This bracket holds an upright round arm, 13.96 mm in diameter, out beyond a slotted beam. The arm must slide and turn in it, then lock with a hand key.

Datum: the arm's axis and the beam's flat underside, against which the bracket lies. M5 screws go up into the beam's slot. In two places they sit in line, 67 and 89 mm from the axis, the beam running the same way as the bracket. In the third they sit side by side, 12 mm apart, 90 mm from the axis, with the beam running across. The bracket must slide at least 8 mm outward and 35 mm inward on them.

The arm brings a 22 N m tipping moment in the bracket's long plane, and 20 N sideways at 142 mm below the beam. Sideways give must be small. Up to 25 mm of height is free. 180 a year.

One bracket has to suit both screw patterns, so it gets twin slots 12 mm apart. Either slot takes the in-line pair, and both take the side-by-side pair. I mill it from 6061-T6 and anodise it black.

The slots run from 27 to 99 mm from the arm's axis. That allows 10 mm outward and 40 mm inward for the in-line pair, and at least as much inward for the other.

The body is 120 × 32 × 16 mm. A sideways push twists it, so the web stays 12 mm thick and the channel below is only 4 mm deep. Across the slots, 22 N m gives about 46 MPa.

The arm stands in a 14 H7 bore through the full 16 mm. A 2 mm slit runs from the bore to one side. Two M3 screws, 8 mm apart, draw it shut from the end face, where a key reaches them.

The model, in FreeCAD:

```python
"""Short bracket."""

import FreeCAD as App
import Part
from FreeCAD import Vector

EDGE = 0.5
POCKET_R = 3.5  # corners of the lightening pockets
CLEARANCE = {3: 3.4, 4: 4.5, 5: 5.5, 6: 6.6}
COUNTERBORE = {3: 6, 4: 7.5, 5: 9, 6: 11}
SUNK = {3: 3.2, 4: 4.4, 5: 5.2, 6: 6.5}  # depth at which a cap head lies flush
ARM_D = 14
BRACKET_W, BRACKET_OFFSET, BRACKET_R = 32, 5, 2
BRACKET_T, BRACKET_RIB = 5, 3  # web of a longer bracket, not made here, and ribs of the channel
HEAD_FRONT, HEAD_BACK, HEAD_T = 12, 14, 16
SHORT_BRACKET, LONG_BRACKET = 120, 200  # overall lengths; only the short one is made here
TWIN_PITCH, SLOT_MARGIN = 12, 9
BRACKET_WEB = {SHORT_BRACKET: 12, LONG_BRACKET: BRACKET_T}
SLOT_START = {SHORT_BRACKET: 27, LONG_BRACKET: 125}
CHANNEL_START = {SHORT_BRACKET: HEAD_BACK, LONG_BRACKET: SLOT_START[LONG_BRACKET] - SLOT_MARGIN + BRACKET_RIB}
TWIN_SLOTS = [BRACKET_OFFSET + side * TWIN_PITCH / 2 for side in (-1, 1)]
SLIT, PINCH_Y, PINCH_PITCH, PINCH_THREAD = 2, 14, 8, 8
PINCH_Z = [-HEAD_T / 2 + side * PINCH_PITCH / 2 for side in (-1, 1)]


def slot_centres(length):
    """First and last place of a screw in the slots of an arm bracket."""
    return SLOT_START[length], length - HEAD_FRONT - SLOT_MARGIN


def channel(length):
    """Size and middle of the channel under an arm bracket."""
    start, end = CHANNEL_START[length], length - HEAD_FRONT - BRACKET_RIB
    return (end - start, BRACKET_W - 2 * BRACKET_RIB), ((end + start) / 2, BRACKET_OFFSET)


def outline_edges(part, end):
    """The outer edges of the lowest (0) or highest (-1) face."""
    return sorted(part.Faces, key=lambda f: f.CenterOfMass.z)[end].OuterWire.Edges


def rounded_block(size, middle, top, radius):
    """Block of height HEAD_T below top, with rounded upright edges."""
    corner = Vector(middle[0] - size[0] / 2, middle[1] - size[1] / 2, top - HEAD_T)
    block = Part.makeBox(size[0], size[1], HEAD_T, corner)
    return block.makeFillet(radius, [e for e in block.Edges if e.BoundBox.ZLength > HEAD_T / 2])


def slot(first, last, y, width):
    """Slot through the full height, between two screw centres."""
    r = width / 2
    a, b = Vector(first, y - r, 0), Vector(last, y - r, 0)
    c, d = Vector(last, y + r, 0), Vector(first, y + r, 0)
    outline = Part.Wire([
        Part.LineSegment(a, b).toShape(),
        Part.Arc(b, Vector(last + r, y, 0), c).toShape(),
        Part.LineSegment(c, d).toShape(),
        Part.Arc(d, Vector(first - r, y, 0), a).toShape(),
    ])
    return Part.Face(outline).extrude(Vector(0, 0, -HEAD_T))


length = SHORT_BRACKET

first, last = slot_centres(length)
bracket = rounded_block((length, BRACKET_W), (length / 2 - HEAD_FRONT, BRACKET_OFFSET), 0, BRACKET_R)
bracket = bracket.makeChamfer(EDGE, outline_edges(bracket, -1))

size, middle = channel(length)
bracket = bracket.cut(rounded_block(size, middle, -BRACKET_WEB[length], POCKET_R))

for y in TWIN_SLOTS:
    bracket = bracket.cut(slot(first, last, y, CLEARANCE[5]))
bracket = bracket.cut(Part.makeBox(SLIT, BRACKET_W, HEAD_T, Vector(-SLIT / 2, 0, -HEAD_T)))

# 14 H7, countersunk at both ends
r = ARM_D / 2
bore = Part.Face(Part.makePolygon([
    Vector(0, 0, 0),
    Vector(0, r + EDGE, 0),
    Vector(0, r, -EDGE),
    Vector(0, r, -HEAD_T + EDGE),
    Vector(0, r + EDGE, -HEAD_T),
    Vector(0, 0, -HEAD_T),
    Vector(0, 0, 0),
])).revolve(Vector(0, 0, 0), Vector(0, 0, 1), 360)
bracket = bracket.cut(bore)

for z in PINCH_Z:
    for radius, depth in (
        (COUNTERBORE[3] / 2, SUNK[3]),
        (CLEARANCE[3] / 2, HEAD_FRONT),
        (3 / 2, HEAD_FRONT + SLIT / 2 + PINCH_THREAD),  # M3 beyond the slit
    ):
        bracket = bracket.cut(Part.makeCylinder(radius, depth, Vector(-HEAD_FRONT, PINCH_Y, z), Vector(1, 0, 0)))

result = bracket.removeSplitter()
Part.show(result)
```
